Fill the space between a pressure lid and its flooded cover with as much lift as it will hold, down to 150 m. Datum: centre of the lid's top face, y aft, z up. The cover inside is 115 mm wide at z 4 and 111 at z 7.7, with round ends and 216 mm of straight side. Its ceiling is at z 12.5 over the middle. A hollow plinth opens from the ceiling from y 30 to 146, narrowing from 43 to 30 mm, and tapers up to z 17.9, where it runs from y 35 to 143, narrowing from 33 to 21 mm, with a vented fin above it. The frame under the cover is open 110 mm wide.

On the lid stand a socket 26 mm across at the centre, screws with 15 mm washers at y ±34 and ±102, and fittings 20 mm across at y ±136. Tabs of 17 mm diameter, up to z 6.5 with their screws, lie at (±49, ±102), (±49, 0), (±35, 142) and (0, ±157). The lid needs cooling water, and no air may stay trapped. 1,200 a year.

Lift at depth calls for a closed-cell foam that the sea cannot crush. Rigid polyurethane of 0.25 g/cm³ crushes at 4 MPa, against 1.5 MPa at 150 m, and each litre lifts (1.025 - 0.25) × 9.81 = 7.6 N. It rises in a shut mould with a flat underside, so the block needs no carving.

The block is 108 mm wide, which leaves 1 mm to the frame on each side. It follows the cover's ceiling and has a hump in the plinth. Its underside is at z 0.5, so water passes beneath and cools the lid. Tapered pockets clear the socket, screws, tabs and fittings; those near the edge run out through it.

The pockets would hold air. Grooves 4 mm wide cross the top at y -102, 0, 102 and 142, and one runs along the middle from the forward fitting to the plinth. They lead the air to the vented fin.

The model, in build123d:

```python
"""Deck float. Heights count from a plane 34.5 mm below the lid's top face."""

from math import radians, sin, tan
from build123d import *

HALF = 108  # half the straight length of the sides
POSTS_Y = (-102, -34, 34, 102)
LID_TOP = 34.5
SENSOR_Y, TEST_PLUG_Y = 136, -136
DECK_SCREWS = [(s * 49, y) for s in (1, -1) for y in (POSTS_Y[0], POSTS_Y[-1])] + [(0, HALF + 49)]
DECK_TOP = 38.5
PEGS = [(49, 0), (-49, 0), (0, -HALF - 49), (35, 142), (-35, 142)]
COVER_TOP, COVER_WALL = 49, 2
COVER_IN = [(0, DECK_TOP), (57.4, DECK_TOP), (55.6, 42.2, 5), (25.8, COVER_TOP - COVER_WALL, 98), (0, COVER_TOP - COVER_WALL)]
AIR_WAY, AIR_WAY_Z = 4, 44  # grooves in the deck float lead the air of its pockets to the fin
DECK_FLOAT_Z = LID_TOP + 0.5  # water passes under it and cools the lid
DECK_FLOAT = [(0, DECK_FLOAT_Z), (54, DECK_FLOAT_Z), (53.8, 42.45, 2), *COVER_IN[-2:]]
FLOAT_HUMP = [(45, 0, 44, 122, 43, 35, 4), (51.8, 0, 45, 121, 30.5, 23, 3)]  # in the fin's plinth
CUT = Mode.SUBTRACT


def outline(points, plane=Plane.XY):
    """A face through corners (u, v), rounded corners (u, v, radius) and arcs (u, v, "via")."""
    spots, stops = [Vector(p[0], p[1]) for p in points], []
    for k, p in enumerate(points):
        before, here, after = spots[k - 1], spots[k], spots[(k + 1) % len(points)]
        if len(p) == 2:
            stops.append([here])
        elif p[2] == "via":
            stops.append([before, here, after])
        else:
            a, b = (before - here).normalized(), (after - here).normalized()
            half = radians(a.get_angle(b)) / 2
            stops.append([here + a * (p[2] / tan(half)), here + (a + b).normalized() * (p[2] / sin(half) - p[2]), here + b * (p[2] / tan(half))])
    edges = []
    for stop, following in zip(stops, stops[1:] + stops[:1]):
        if len(stop) == 3:
            edges.append(Edge.make_three_point_arc(*stop))
        if (following[0] - stop[-1]).length > 1e-6:
            edges.append(Edge.make_line(stop[-1], following[0]))
    face = Face(Wire(edges))
    return plane * (face if face.normal_at().Z > 0 else -face)


def section(points):
    """Half a section about the z axis, from (radius, z)."""
    return outline(points, Plane.XZ)


def both_sides(half):
    """An outline from its port half."""
    return [p for p in half if p[0]] + [(-p[0], *p[1:]) for p in half[::-1] if p[0]]


def stadium(points):
    """A section led round the block's plan: two straight sides and two half turns."""
    with BuildPart() as body:
        for turn in (Rot(0, 0, 0), Rot(0, 0, 180)):
            extrude(turn * Pos(0, HALF, 0) * section(points), amount=2 * HALF)
            add(turn * Pos(0, HALF, 0) * Solid.revolve(section(points), 180, Axis.Z))
    return body.part


def rib(length, low, high, root, tip):
    """A drafted plate along +x, root thick at height low and tip thick at height high."""
    return Solid.extrude(outline([(-root / 2, low), (root / 2, low), (tip / 2, high), (-tip / 2, high)], Plane.YZ), (length, 0, 0))


def fin_sections(rows, inset=0.0):
    """Rounded, tapered plans of the hump; an inset makes them smaller."""
    faces = []
    for k, (z, slope, y0, y1, front, back, r) in enumerate(rows):
        half = (y1 - y0) / 2 - 1.5 * inset
        plan = outline(both_sides([(front / 2 - inset, -half, r - inset), (back / 2 - inset, half, r - inset)]))
        faces.append(Pos(0, (y0 + y1) / 2, z - inset * (k in (0, len(rows) - 1))) * Rot(slope, 0, 0) * plan)
    return faces


with BuildPart() as foam:
    add(stadium(DECK_FLOAT))
    loft(fin_sections(FLOAT_HUMP))
    with BuildSketch(Plane.XY.offset(DECK_FLOAT_Z)):  # room for all that stands on the lid
        Circle(13.3)
        with Locations([(0, y) for y in POSTS_Y]):
            Circle(8)
        with Locations(DECK_SCREWS[:4] + [peg for peg in PEGS if peg[0]]):
            Circle(9.5)
        with Locations((0, SENSOR_Y + 15), (0, TEST_PLUG_Y - 15)):
            SlotCenterToCenter(30, 22, rotation=90)
    extrude(amount=18, taper=-2, mode=CUT)
    add([Pos(-DECK_SCREWS[0][0], y, 0) * rib(2 * DECK_SCREWS[0][0], AIR_WAY_Z, 54, AIR_WAY, AIR_WAY + 1) for y in (POSTS_Y[0], 0, POSTS_Y[-1], PEGS[-1][1])], mode=CUT)
    add(Pos(0, TEST_PLUG_Y, 0) * Rot(0, 0, 90) * rib(POSTS_Y[2] - TEST_PLUG_Y, AIR_WAY_Z, 54, AIR_WAY, AIR_WAY + 1), mode=CUT)

result = foam.part
```
